Two small swivels carry a robot's solder-wire needle: the upper sits on a hanging rod, the lower holds the needle. This piece joins them.

- Both swivels are 9 mm across, with flat ends in one plane and an M3 thread in the centre of each.
- Their axes are parallel: the lower lies 16 mm below the upper and 8 mm farther from the iron.
- Each joint must turn freely for aiming, and then hold when its screw is tightened.
- The hot sleeve of the iron is 16.5 mm from the upper swivel's axis.
- A jammed wire pushes the needle with up to 23 N, along a line 17 mm from the upper axis and 6 mm behind the plane of the swivels' ends.
- The M3 × 6 screws should engage by about 3 mm.

It hangs in flux smoke near a 520 °C tip. The yearly number is 300.

The two axes are √(16² + 8²) = 17.9 mm apart, and all that's needed between them is a flat bar with two holes. I cut it by laser from 3 mm stainless steel 304, then tumble and passivate it. No bend is needed, since both swivel ends lie in one plane.

With 3 mm of sheet, an M3 × 6 screw has 3 mm left for the swivel's thread. The holes are 3.4 mm, so both joints turn until they are clamped. The ends are round and 9.5 mm wide, which covers the whole face of each swivel and gives the clamping friction its full radius.

Strength isn't the limit. The jam gives 23 N × 17 mm = 391 N mm, and the section through a hole has 43 mm³, so the stress from bending in the bar's plane is 9 MPa. The push also runs 6 + 1.5 = 7.5 mm to the side of the bar's middle, and 23 N × 7.5 mm = 173 N mm bends and twists the bar across its thickness. Taken wholly as bending, on the 9 mm³ that the section has that way, this adds 19 MPa. Together that is about 30 MPa, against a yield of about 200 MPa. Whether friction alone holds the 391 N mm about the upper screw has to be tested.

The model, in FreeCAD:

```python
"""Swivel link.

The origin lies on the iron's axis, 101 mm above the upper swivel's axis and 22 mm to the side of it.
z points up, -y away from the iron, and the swivels' ends lie at x = 6.
"""

import FreeCAD as App
import Part
from FreeCAD import Vector

ROD_Y = -22
SWIVEL_AT = [(ROD_Y, -101), (-30, -117)]
SWIVEL_X = (-7, 6)
SWIVEL_D = 9
LINK_T = 3
RIGHT = Vector(1, 0, 0)
CLEARANCE = {3: 3.4, 4: 4.5, 5: 5.5, 6: 6.6}


def slot(start, end, width):
    """A slot's face, square to x, with its round ends about the two points."""
    along = (end - start).normalize() * (width / 2)
    across = along.cross(RIGHT)
    return Part.Face(Part.Wire([
        Part.LineSegment(start + across, end + across).toShape(),
        Part.Arc(end + across, end + along, end - across).toShape(),
        Part.LineSegment(end - across, start - across).toShape(),
        Part.Arc(start - across, start - along, start + across).toShape(),
    ]))


def make_swivel_link():
    ends = [Vector(SWIVEL_X[1], y, z) for y, z in SWIVEL_AT]
    link = slot(*ends, SWIVEL_D + 0.5).extrude(RIGHT * LINK_T)
    holes = [Part.makeCylinder(CLEARANCE[3] / 2, LINK_T + 2, p - RIGHT, RIGHT) for p in ends]
    return link.cut(holes)


result = make_swivel_link()
Part.show(result)
```
